We need the trailing arm that carries a robot's left drive wheel and houses its gears, 60,000 a year, in household dust and hair. Datum: motor axis, which is also the pivot, at the arm's inboard face; x toward the axle, y up, z outboard, in mm.

- Motor: 24.4 across, 30.8 long, lying inboard; front boss 6.4, two M3 screws on a 17 circle.
- Inboard pivot seat: 27.7 bore in a wall from z −20.6 to −22.6.
- Gear pins, 2 mm: (8.5, 8.5), (21.3, 6.1), (38.0, 7.9). Gear radii there: 9.5, 10, 13.2.
- Axle: (55, 0), gear radius 14.4, in a shielded 688 bearing (8 × 16 × 5) from z −4 to 1.
- All gears lie between z 3.5 and 14.5; a flat cover with the outer pivot closes them at z = 15, held by three 2.6 mm thread-forming screws at (18, −12.2), (38, −13) and (17.5, 20).
- Wheel: 70 across, z −1 to −18, hollow round its hub on the arm's side (56 across, down to z −9), loaded with 16 N and 0.6 N m.
- Spring: hooks on 38 from the pivot, 10.5° past square to the arm, and pulls 8.4 N, slanting 9.7° outboard.

Pivot, motor mount and gear housing share one axis here, so one ABS moulding does all three and keeps the gear centres true.

The outline wraps the gears like a belt, with 0.8 mm of room and 2 mm walls. The floor is 3 mm thick, since it holds the motor's screws. Blind 2.05 mm bores take the pins.

The motor slides into a sleeve from inboard. The sleeve's end steps down to a 27.4 mm journal, 0.3 mm smaller than its seat. Draft in the bore leaves that ring only about 1 mm thick at its end, which is a place to watch in moulding.

The ball bearing presses into a 15.9 mm seat against a shoulder, 8 mm from the wheel's middle.

The spring hooks into a flat finger, 3 mm thick, with a 3 mm eye. Where it leaves the hub it is about 10.4 mm wide, and the pull gives 8.4 × 22.8 / 54 = 3.5 MPa, plus about 2.1 MPa from its slant, low enough for a constant load on ABS.

The model, in CadQuery:

```python
"""Left gear case. The suspension arm: gear case, motor sleeve and the finger that the spring pulls."""

from math import acos, asin, atan2, cos, degrees, dist, radians, sin
import cadquery as cq


def polar(angle, r, about=(0, 0)):
    return (about[0] + r * cos(radians(angle)), about[1] + r * sin(radians(angle)))


def crossing(a, ra, b, rb):
    """Where two circles cross, to the right of the line from a to b."""
    d = dist(a, b)
    return polar(degrees(atan2(b[1] - a[1], b[0] - a[0]) - acos((ra**2 + d**2 - rb**2) / (2 * ra * d))), ra, a)


def centres(stage):
    module, pinion, wheel = stage
    return module * (pinion + wheel) / 2


def tip(stage):
    """The room that a stage's wheel takes."""
    return stage[0] * (stage[2] / 2 + 1)


WALL, DRAFT = 2, 0.6
SEAT_PRESS = 0.1
SMALL = 2.6
PIN_D = 2
DROP = 13
WHEEL_D = 70
PIVOT_Z = 32
ARM_L = 55
ARM_POSE = degrees(asin((WHEEL_D / 2 - DROP - PIVOT_Z) / ARM_L))
WHEEL_STAGES = [(0.5, 12, 36), (0.5, 14, 38), (0.6, 14, 42), (0.8, 13, 34)]  # module, pinion, wheel: 64 to 1
WHEEL_LEVELS = [(3.5, 6.5), (7, 10), (10.5, 14.5), (4, 10)]
FIRST_SHAFT, THIRD_SHAFT = polar(45, centres(WHEEL_STAGES[0])), polar(155, centres(WHEEL_STAGES[3]), (ARM_L, 0))
WHEEL_SHAFTS = [(0, 0), FIRST_SHAFT, crossing(FIRST_SHAFT, centres(WHEEL_STAGES[1]), THIRD_SHAFT, centres(WHEEL_STAGES[2])), THIRD_SHAFT, (ARM_L, 0)]
ARM_X = 116
ARM_FLOOR = 3
ARM_RIM = 15
ARM_HUB_R = 15.2
ARM_SCREWS = [(18, -12.2), (38, -13), (17.5, 20)]
GEAR_ROOM = 0.8 + WALL
JOURNAL_D = 27.4
FINGER_R, FINGER_ROOT, FINGER_TIP, SPRING_EYE = 38, 6, 4, 3  # the spring hooks through an eye in the finger, and one in the anchor
BEARING_D = 16
BEARING_AT = -4
WELL = (95.4, 135.3, -71, 37.5)  # inside of the wheel housing
WHEEL_MOTOR = (24.4, 30.8, 6.4, 2, 7, 17, 3)


def disc(d, z0, z1, draft=DRAFT, spots=((0, 0),)):
    """Round bodies, true to size at z0 and narrowing toward z1 by the draft."""
    return cq.Workplane("XY", origin=(0, 0, z0)).pushPoints(list(spots)).circle(d / 2).extrude(z1 - z0, taper=draft)


def belt(z, *circles):
    """The outline of a belt laid round circles (centre, radius), which are listed anticlockwise."""
    pairs = list(zip(circles, circles[1:] + circles[:1]))
    normals = [degrees(atan2(b[1] - a[1], b[0] - a[0]) - acos((ra - rb) / dist(a, b))) for (a, ra), (b, rb) in pairs]
    outline = cq.Workplane("XY", origin=(0, 0, z))
    for n, (a, ra) in enumerate(circles):
        wrap = (normals[n] - normals[n - 1]) % 360
        start, middle, end = (polar(normals[n - 1] + wrap * t, ra, a) for t in (0, 0.5, 1))
        outline = outline.lineTo(*start) if n else outline.moveTo(*start)
        outline = outline.threePointArc(middle, end)
    return outline.close()


def arm_outline(z, inset=0.0):
    first, _, third, last = (tip(stage) + GEAR_ROOM - inset for stage in WHEEL_STAGES)
    return belt(z, (WHEEL_SHAFTS[0], ARM_HUB_R - inset), (WHEEL_SHAFTS[4], last), (WHEEL_SHAFTS[3], third), (WHEEL_SHAFTS[1], first))


def motor_screws(motor, angle):
    return [polar(angle + turn, motor[5] / 2) for turn in (0, 180)]


def gear_spans(levels):
    """From where to where each gear between the motor and the output reaches along its pin."""
    return [(min(a[0], b[0]), max(a[1], b[1])) for a, b in zip(levels, levels[1:])]


FINGER = polar(90 - ARM_POSE, FINGER_R)

axle, sleeve = WHEEL_SHAFTS[4], WELL[0] + 0.5 - ARM_X

# gear case and finger
finger = belt(0, ((0, 0), FINGER_ROOT), (FINGER, FINGER_TIP)).moveTo(*FINGER).circle(SPRING_EYE / 2).extrude(ARM_FLOOR)
part = (
    arm_outline(0).extrude(ARM_RIM, taper=DRAFT)
    .union(finger)
    .cut(arm_outline(ARM_RIM, WALL).extrude(ARM_FLOOR - ARM_RIM, taper=DRAFT))
)

# bosses with pilot holes for thread-forming screws
part = (
    part.union(disc(2.2 * SMALL, ARM_RIM, 0, -DRAFT, ARM_SCREWS))
    .cut(disc(0.8 * SMALL, ARM_RIM, ARM_RIM - 3.2 * SMALL, DRAFT, ARM_SCREWS))
)

# seats of the gear pins
for at, (low, _) in zip(WHEEL_SHAFTS[1:4], gear_spans(WHEEL_LEVELS)):
    part = (
        part.union(disc(4.4, low - 0.2, ARM_FLOOR, -DRAFT, [at]))
        .cut(disc(PIN_D + 0.05, low, 0.9, 0, [at]))
    )

# motor sleeve
part = (
    part.union(disc(2 * ARM_HUB_R - 0.2, 0, sleeve, 1.2))
    .union(disc(JOURNAL_D, sleeve, sleeve - 3, 1))
    .cut(disc(WHEEL_MOTOR[0] + 0.2, 0, sleeve - 3, -0.9))
    .cut(disc(WHEEL_MOTOR[2] + 0.2, 0, ARM_FLOOR, 0))
    .cut(disc(WHEEL_MOTOR[6] + 0.4, 0, ARM_FLOOR, 0, motor_screws(WHEEL_MOTOR, 135)))
)

# bearing seat at the axle
part = (
    part.union(disc(BEARING_D + 2 * WALL + 0.4, 0, BEARING_AT - 1.5, DRAFT, [axle]))
    .cut(disc(BEARING_D - SEAT_PRESS, BEARING_AT, BEARING_AT + 3, 0, [axle]))
    .cut(disc(BEARING_D - SEAT_PRESS, BEARING_AT + 3, ARM_FLOOR, -4, [axle]))
    .cut(disc(BEARING_D - 2.5, BEARING_AT - 2, BEARING_AT, 0, [axle]))
)

result = part
```
